A dark panel in the top of a white toy robot's head frames a signal window. The head closes round it from front and rear.

Heights are above the head's cross axis, lengths fore and aft from its middle.
- Head skin: 38.2 mm radius about a line 1 mm above that axis, falling gently to the sides; wall 1.8.
- Opening, at height 18.5: 60 long. Half width 13.6 at the middle, 12.8 at 12, 10.8 at 22 and 6.5 at 28. It narrows upward by 1° a side.
- Ledges, 16 wide with tops at 17.9, lie under both ends from 27 outward.
- Window outline, drawn at height 45 and widening downward by 1° a side: 37 long. Half width 9.6 at the middle, 8 at 10 and 4.5 at 16.5. The window itself lies 0.2 mm inside this outline all round; its flange reaches 1 mm outside it and is cemented on from below.
- It lies flush, can't be pulled out, and takes 110 N pressed on the window. 100,000 a year.

Since the head closes round the panel, it needs no screws of its own. A flange 1.8 mm thick runs all round under the head's wall and reaches 1.7 mm beyond the opening, so the panel can't come out upward. Its two ends are cut flat at 18 mm and sit just above the ledges, which take 55 N each when the window is pressed.

Black ABS, injection moulded, gives the dark colour right through. The visible face follows the head's own curve, with a gap of 0.15 mm round it and the same 1° taper as the opening. The hole for the window tapers too, so the lens enters from below, and the smooth curved underside gives its flange a cementing face.

The strips beside the window are the narrowest part, about 3.4 mm each at the face, and are 3.75 mm deep there. How they and the window's cement stand the 110 N has to be tested.

The model, in CadQuery:

```python
"""Crown panel."""

import math
from itertools import accumulate
import cadquery as cq


def mirrored(half):
    """A whole outline from its right half, listed from the bottom upward."""
    return [*half, *((-p[0], *p[1:]) for p in reversed(half) if p[0])]


WALL = 1.8
DRAFT = 1.0
HEAD_R = 37.3
CHEEK = (35.5, 26.7)
BAND_RISE, BAND_SHIFT = 0.9, 1.0
CROWN = mirrored([(0, -30), (6.5, -28), (10.8, -22), (12.8, -12), (13.6, 0), (12.8, 12), (10.8, 22), (6.5, 28), (0, 30)])
CROWN_LENS = mirrored([(0, -18.5), (4.5, -16.5), (8, -10), (9.6, 0), (8, 10), (4.5, 16.5), (0, 18.5)])
CROWN_LEDGE = 18


def tan(angle):
    return math.tan(math.radians(angle))


def contour(points, inset=0.0, z=0.0):
    """A closed smooth anticlockwise curve through points, moved inward by inset."""
    flat, spots = [cq.Vector(*p) for p in points], []
    for a, b, c in zip([flat[-1], *flat], flat, [*flat[1:], flat[0]]):
        u, v = (b - a).normalized(), (c - b).normalized()
        reach = (u + v).Length
        spots.append(b + cq.Vector(-u.y - v.y, u.x + v.x, 0) * (inset / reach) + cq.Vector(0, 0, z))
    steps = [(b - a).Length for a, b in zip(flat, [*flat[1:], flat[0]])]
    edge = cq.Edge.makeSpline(spots, periodic=True, parameters=[0, *accumulate(steps)])
    return cq.Wire.assembleEdges([edge])


def prism(points, z0, z1, draft=DRAFT, inset=0.0):
    """An outline drawn at z0 and extruded to z1; it narrows on the way by draft, or widens if that is negative."""
    return cq.Solid.makeLoft(
        [contour(points, inset, z0), contour(points, inset + abs(z1 - z0) * tan(draft), z1)], True
    )


def crown_skin(grow):
    """The head's barrel about X, raised to the band and moved out by grow."""
    x, r = CHEEK[0], CHEEK[1] + BAND_RISE + grow
    return (
        cq.Workplane(cq.Plane(origin=(0, 0, BAND_SHIFT), xDir=(1, 0, 0), normal=(0, 1, 0)))
        .moveTo(-x, r)
        .threePointArc((0, HEAD_R + BAND_RISE + grow), (x, r))
        .lineTo(x, 0)
        .lineTo(-x, 0)
        .close()
        .revolve(360, (0, 0), (1, 0))
    )


CROWN_UNDERSIDE = -WALL - 0.15 - 1.8

panel = crown_skin(0).intersect(prism(CROWN, CROWN_LEDGE + 0.5, 45, DRAFT, 0.15))
ledge = crown_skin(-WALL - 0.15).intersect(prism(CROWN, CROWN_LEDGE, 45, DRAFT, -1.7))

result = (
    panel.union(ledge)
    .cut(crown_skin(CROWN_UNDERSIDE))
    .cut(prism(CROWN_LENS, 45, 25, -DRAFT, 0.05))
)
```
